Two of these guide a vertical carriage that moves up and down all day at 15 mm/s, under an arm that shakes 200 times a minute.

Each is held at both ends in a clamping support with a 20 mm bore, 20 mm long. The supports' inner faces are 274 mm apart, and the bores should be filled. Two ball bushings for 20 mm shafts, with lip seals, run between them. They are pushed on over the end during assembly, and the seals must survive that.

Take 200 N sideways at mid-span as the worst case. The surroundings are dry but flour dust gets in. We need 800 a year.

Ball bushings run directly on the surface, so it must be hard and ground. Soft steel would be grooved by the balls, all the more under a load that shakes in one place. I take ready-hardened 20 mm shafting and only cut it to length and chamfer it.

The length is 274 + 2 × 20 = 314 mm, which fills both supports. A 1 mm chamfer at each end leads the bushings' lip seals on without cutting them.

Stiffness is ample. With 200 N in the middle of a 274 mm span, simply supported, the shaft bends 0.05 mm and sees 17 MPa. No threads or flats are needed, because the supports clamp on the plain diameter.

The model, in CadQuery:

```python
"""Guide shaft."""

import cadquery as cq

BUFFER = 5
LIFT = (-25, 78)
YOKE_T = 8
YOKE_PAD_T = 3
CARRIAGE_BLOCKS = 100
BEAM_Z = 496
SUPPORT = {16: dict(h=27, w=48, l=16, top=44, foot=8, neck=25, pitch=38, m=5), 20: dict(h=31, w=60, l=20, top=51, foot=10, neck=30, pitch=42, m=6)}     # SK16, SK20
BUSHING = {16: dict(h=19, w=50, l=44, top=38.5, across=36, along=34, m=5), 20: dict(h=21, w=54, l=50, top=42, across=40, along=40, m=6)}              # SC16UU, SC20UU
SHAFT_CHAMFER = 1                                   # leads the bushings' seals onto the shaft
CARRIAGE_H = CARRIAGE_BLOCKS + BUSHING[20]["l"]
LIFT_NUT_Z = BEAM_Z - CARRIAGE_H / 2 - YOKE_PAD_T - YOKE_T
GUIDE_Z = (LIFT_NUT_Z + LIFT[0] - BUFFER, BEAM_Z + CARRIAGE_H / 2 + LIFT[1] + BUFFER)               # faces of the supports
GUIDE_L = GUIDE_Z[1] - GUIDE_Z[0] + 2 * SUPPORT[20]["l"]

d = 20
length = GUIDE_L
edge = SHAFT_CHAMFER

result = cq.Workplane("XY").circle(d / 2).extrude(length).faces("<Z or >Z").edges().chamfer(edge)
```
